After winding, each of a stator's twelve slots must be shut toward the rotor, and its two coils kept apart. They belong to different phases, up to 325 V apart, at about 105 °C. We need 72,000 pieces a year.

Take the motor's axis as datum. The poles beside the slot stand 30° apart. A 0.5 mm liner, 171.4 mm long, lines the slot. Inside it:
- two lips lie 35.5 mm from the axis, each square to its own pole, with a gap of about 3.7 mm between them;
- the side walls lie 5 mm from each pole's centreline;
- the floor peaks 45 mm from the axis, midway between the poles.

The lane between the coils is 2.1 mm at its narrowest. The piece goes in from the end of the slot, and the whole stator is then varnished.

Two jobs, one constant section: a tee of polyester, drawn as a profile and cut to 171.4 mm, the liner's length. PET insulates and stands 105 °C, and at 72,000 a year a profile needs nothing but a saw cut.

The cap is 0.5 mm thick. Its two wings tilt 15° each way, so they lie flat on the liner's lips. It is just over 8 mm wide across a 3.7 mm gap, so it can't drop into the bore, and it stops 0.3 mm short of the liner's walls so that it slides.

The web, also 0.5 mm, stands in the 2.1 mm lane and leaves about 0.8 mm to each coil as it goes in. It reaches outward to 0.3 mm from the liner's floor, so the phases are parted over nearly the whole depth. Varnish then fixes it.

The model, in CadQuery:

```python
"""Slot wedge. Lies on the liner's lips and shuts the slot's mouth after winding; its web parts the two phases in the slot."""

import math
import cadquery as cq

STACK_LENGTH = 164
POLES = 12
POLE_W = 9
SHOE_BACK, YOKE_FLAT = 35, 44
LINER_T = 0.5
LINER_CUFF = 3.7
WEDGE_T, WEDGE_PLAY = 0.5, 0.3


def polar(radius, angle):
    return radius * math.cos(math.radians(angle)), radius * math.sin(math.radians(angle))


def turned(point, angle):
    c, s = polar(1, angle)
    return point[0] * c - point[1] * s, point[0] * s + point[1] * c


def slot_corners(inset=0.0):
    """Corners of the winding slot that lies on +x, from shoe to yoke and back."""
    half = 180 / POLES
    yoke = YOKE_FLAT - inset
    side = [turned(p, -half) for p in ((SHOE_BACK + inset, POLE_W / 2 + inset), (yoke, POLE_W / 2 + inset))]
    return [*side, (yoke / math.cos(math.radians(half)), 0), *[(x, -y) for x, y in reversed(side)]]


half, edge = 180 / POLES, POLE_W / 2 + LINER_T + WEDGE_PLAY
sides = []
for level in (SHOE_BACK + LINER_T, SHOE_BACK + LINER_T + WEDGE_T):
    x, y = turned((level, edge), -half)
    sides.append([(x, y), (level / math.cos(math.radians(half)), 0), (x, -y)])
web_from, web_to = sides[0][1][0], slot_corners(LINER_T)[2][0] - WEDGE_PLAY
length = STACK_LENGTH + 2 * LINER_CUFF

web = (
    cq.Workplane("XY")
    .box(web_to - web_from, WEDGE_T, length, centered=(False, True, False))
    .translate((web_from, 0, 0))
)
wedge = (
    cq.Workplane("XY")
    .polyline([*sides[1], *reversed(sides[0])])
    .close()
    .extrude(length)
    .union(web)
)

result = wedge
```
